Something has to close the slots of a wound generator core, so that no wire can work its way out into the 1 mm gap where the magnets pass.

A slot's mouth is 2.5 mm wide. Directly behind it, between the paper-lined walls, the slot is 4.1 mm wide and widens slowly with depth. The core is 112 mm long, and the paper stands 3 mm out at each end. The part is pushed in lengthwise after winding, and the whole is then varnished. Depth used here is lost to the copper.

It sits in an alternating field and may reach 155 °C. There are 36 slots per machine, so 54,000 pieces a year.

Metal would heat up in the alternating field, so I take pultruded glass laminate. It is stiff along its length, which helps when it is pushed through a narrow slot. It comes as strip of constant section, so the only operation is a saw cut.

The width is 3.9 mm. That leaves about 0.1 mm a side between the lined walls, enough to slide, and laps the 2.5 mm mouth by 0.7 mm on each side, so it cannot fall through. The thickness is 1 mm, to leave the depth to the copper.

At 118 mm it is as long as the paper and covers the wire right to the ends of the lining. Varnish fixes it, so it needs no notch or barb.

The part in CadQuery (millimetres):

```python
"""Slot wedge."""

import cadquery as cq

CORE_L = 112
CUFF = 3
WEDGE_T = 1
WEDGE_W = 3.9
LINER_L = CORE_L + 2 * CUFF

wedge = cq.Workplane("XY").box(WEDGE_T, WEDGE_W, LINER_L, centered=(True, True, False))

result = wedge
```
